A servo motor reads its shaft angle from a small disc magnet at the shaft's rear end. Design the holder that joins the two.

Zero is the shoulder on the shaft, which is 5.8 mm across. From there a stub, 4.98 mm across, runs 4 mm rearward. It has a flat 0.5 mm deep over its last 3.5 mm. The magnet is 6 mm across and 2.5 thick, and its outer face belongs at 7 mm; the sensor's circuit board lies at 9.5 mm. The holder turns inside a fixed hole of 17 mm.

The magnet must stay centred and must not slip round the shaft, since the stored zero angle would be lost. The shaft is steel and must not draw the field away from the sensor. Speed is up to 5,000 rpm at about 95 °C. The holder has to come off again for service. Yearly need: 10,000.

Brass does not carry the magnet's field into the shaft, and C360 turns quickly, so the hub is turned from bar: 10 mm across and 7 mm long, well inside the 17 mm hole.

The 5 mm bore and the 6.05 mm magnet pocket are on one axis and are cut in one chucking, which keeps the magnet centred. The pocket is 2.5 mm deep, so the glued magnet ends flush at 7 mm, and 0.5 mm of air stays between it and the steel stub.

An M2 set screw at 2.2 mm from the shoulder bears on the shaft's flat. It stops the hub from turning and can be undone. It goes in with medium threadlocker, since brass grows more than steel as it warms and eases the screw's grip. The wall there is 2.5 mm, and a 3 mm screw standing on the flat ends level with the outside.

The model, in CadQuery:

```python
"""Magnet hub."""

import cadquery as cq

LEAD = 0.3  # chamfer on the outer edge at the magnet's end
GLUE = 0.025
STUB_D = 5
HUB_D, HUB_L, HUB_SCREW_Z = 10, 7, 2.2
SENSOR_MAGNET_D, SENSOR_MAGNET_T = 6, 2.5

HUB_BORE = [(SENSOR_MAGNET_D / 2 + GLUE + 0.2, HUB_L), (SENSOR_MAGNET_D / 2 + GLUE, HUB_L - 0.2), (SENSOR_MAGNET_D / 2 + GLUE, HUB_L - SENSOR_MAGNET_T),
            (STUB_D / 2, HUB_L - SENSOR_MAGNET_T), (STUB_D / 2, 0.2), (STUB_D / 2 + 0.2, 0)]

hub = (
    cq.Workplane("XZ")
    .polyline([*HUB_BORE, (HUB_D / 2, 0), (HUB_D / 2, HUB_L - LEAD), (HUB_D / 2 - LEAD, HUB_L)])
    .close()
    .revolve(360, (0, 0, 0), (0, 1, 0))
    .cut(cq.Workplane("YZ").center(0, HUB_SCREW_Z).circle(1).extrude(HUB_D))
)

result = hub
```
